- Holds the fixed half of the quarter-turn latch that keeps the front of a drone's canopy shut.
- Datum: the deck's surface on the centreline, level with the two fixing screws.
- M3 screws come up through the deck 8 mm either side and reach 5.1 mm above it.
- The latch's receptacle is a knurled metal cup, 10 mm in diameter and 4.5 mm deep. Its open face is centred 5.5 mm forward and 11.6 mm up. It looks forward and 8.2 degrees upward, square to the canopy.
- A hatch opening begins 6 mm behind the datum. The canopy's rubber rim begins 11.3 mm ahead.
- The latch spring pulls with 15 N.
- Volume: 120 a year. Sun, rain and daily use.

The awkward point is the 8.2 degree tilt of the receptacle against an upright post. Printed in PA12 the tilt costs nothing. A machined post would need a second set-up, and 120 a year does not pay for a mould.

The post is a block 8 mm deep, 26 mm wide and 20 mm high. It stands 2 mm clear of the hatch opening, and its width leaves 3 mm of nylon beyond each screw's insert. From its front a 14 mm round boss reaches forward along the latch's axis, ending square to the canopy where the receptacle's face must lie. The pocket in it is 10 mm wide and 4.5 mm deep, with a 2 mm wall to hold the knurl.

Each foot has a 4 mm seat for a brass M3 insert, since the screws may be undone for repair and threads in nylon would wear. Clearance above the insert takes the screw's end. The top edges are chamfered by 1 mm.

The part in build123d (millimetres):

```python
"""Nose post. x points forward and z up; the datum on the deck lies at (184, 0, 12.9)."""

import math
from build123d import *

SIDES = [-1, 1]
M3_CLEAR = 3.4
INSERT_D, INSERT_L, INSERT_BOSS = 4, 4, 8
LEAD_IN = 0.4
SPAR_H = 20
SHELL_WALL = 0.9
NOSE_X = 202
TAIL_X = -146
CANOPY_INSET = 4.5
CANOPY_BASE = 14.5
CANOPY_TOP = 109
CANOPY_DRAFT = 3
CANOPY_NOSE = (103, 2.15)
CANOPY_TAIL = (62, 2.6)
LATCH_Z, POST_W, POST_H, POST_SCREW_Y = 25.5, 26, 20, 8
NOSE_POST_X = 184
LATCH_DEPTH = 7
RECEPTACLE = (10, 4.5)
RECEPTACLE_BOSS = 14
PLATE_T = 2
PLATE_GAP = SPAR_H
TAP_DEPTH = 6.5
PLATE_TOP = PLATE_GAP / 2 + PLATE_T
DECK_Z = PLATE_TOP + SHELL_WALL
UP, DOWN = (Align.CENTER, Align.CENTER, Align.MIN), (Align.CENTER, Align.CENTER, Align.MAX)


def tan(degrees):
    return math.tan(math.radians(degrees))


def drill(places, diameter, z0, z1):
    """Takes holes along the local z, from z0 to z1, out of the part that is being built."""
    with Locations(*[(x, y, min(z0, z1)) for x, y in places]):
        Cylinder(diameter / 2, abs(z1 - z0), align=UP, mode=Mode.SUBTRACT)


def canopy_lean(curve, z, wall=0):
    """How far a side of the canopy lies inside the hull's outline at height z."""
    run, power = curve
    share = min(max((z - CANOPY_BASE) / (CANOPY_TOP - wall - CANOPY_BASE), 0), 1)
    return CANOPY_INSET + wall + (z - CANOPY_BASE) * tan(CANOPY_DRAFT) + (run - wall) * (1 - (1 - share ** power) ** (1 / power))


def latch_seat(end):
    """The canopy's outside at the nose (end 1) or tail (-1) latch; z points out of it."""
    curve, x = (CANOPY_NOSE, NOSE_X) if end > 0 else (CANOPY_TAIL, TAIL_X)
    slope = canopy_lean(curve, LATCH_Z + 0.5) - canopy_lean(curve, LATCH_Z - 0.5)
    return Plane((x - end * canopy_lean(curve, LATCH_Z), 0, LATCH_Z), x_dir=(0, 1, 0), z_dir=(end, 0, slope)).location


end = 1
x = NOSE_POST_X

seat = latch_seat(end) * Pos(0, 0, -LATCH_DEPTH)
with BuildPart() as post:
    with BuildSketch(Plane.XY.offset(DECK_Z)), Locations((x, 0)):
        RectangleRounded(INSERT_BOSS, POST_W, INSERT_BOSS / 2 - LEAD_IN)
    extrude(amount=POST_H)
    chamfer(post.faces().sort_by(Axis.Z)[-1].edges(), 1)
    with Locations(seat):
        Cylinder(RECEPTACLE_BOSS / 2, abs(seat.position.X - x), align=DOWN)
        drill([(0, 0)], RECEPTACLE[0], -RECEPTACLE[1], 0)
    feet = [(x, j * POST_SCREW_Y) for j in SIDES]
    drill(feet, INSERT_D, DECK_Z, DECK_Z + INSERT_L)
    drill(feet, M3_CLEAR, DECK_Z, DECK_Z + TAP_DEPTH)

result = post.part
```
